Two of the hoist's lifting belts turn downward over rollers, and this fixed axle carries both rollers. It lies between the hoist's two cheeks.

All places are from the middle of the hoist, the same to either side. The cheeks' inner faces are at 122 mm. Each has a blind hole reamed to 8 mm, 8 deep, with the drill running 1 mm further. The rollers are centred at 111 mm and are 20 long. Each runs on two 8 × 16 × 5 ball bearings flush with its ends, and a thin collar fills the gap to the cheek. The axle must locate the rollers toward the middle. Only the rollers turn.

A belt pulls with 250 N at most (34 N m / 4 drums / 0.034 m) and wraps the roller by some 155°, so count on 500 N per roller. This is a clean room and the belts run close by: no rust, no flaking coat. One per vehicle, 300 a year.

Bright 10 mm stainless bar does most of the work here: the middle 202 mm stays as bought, and only the two ends are turned. Type 303 cuts well and needs no coating that could flake.

The ends are turned to 7.99 mm over 29 mm, which carries both bearings and fills the cheek's hole. The load on the inner rings always points the same way, so they may slide on with 0.01 mm of play and need no press.

The step at 101 mm stops the inner bearing. At 10 mm across it touches the inner ring and not the seal or outer ring.

Each roller's 500 N acts 15 mm from the middle of its seat in the cheek: 7.5 N m, or 150 MPa in the 8 mm section. That is below the steel's yield of some 240 MPa.

The length of 260 mm ends where the reaming ends. The cheeks trap the axle, so it needs no thread or clip. Chamfered ends help it into the holes.

The part in CadQuery (millimetres):

```python
"""Wide guide axle."""

import cadquery as cq

CHEEK_X = 122
DRUM_X = 80
DRUM_L = 21
SLIP = 0.01

shoulder, end = DRUM_X + DRUM_L, CHEEK_X + 8
journal_r = 4 - SLIP / 2

result = (
    cq.Workplane("XZ")
    .polyline([
        (0, -end),
        (3.5, -end),
        (journal_r, 0.5 - end),
        (journal_r, -shoulder),
        (5, -shoulder),
        (5, shoulder),
        (journal_r, shoulder),
        (journal_r, end - 0.5),
        (3.5, end),
        (0, end),
    ])
    .close()
    .revolve(360, (0, 0, 0), (0, 1, 0))
)
```
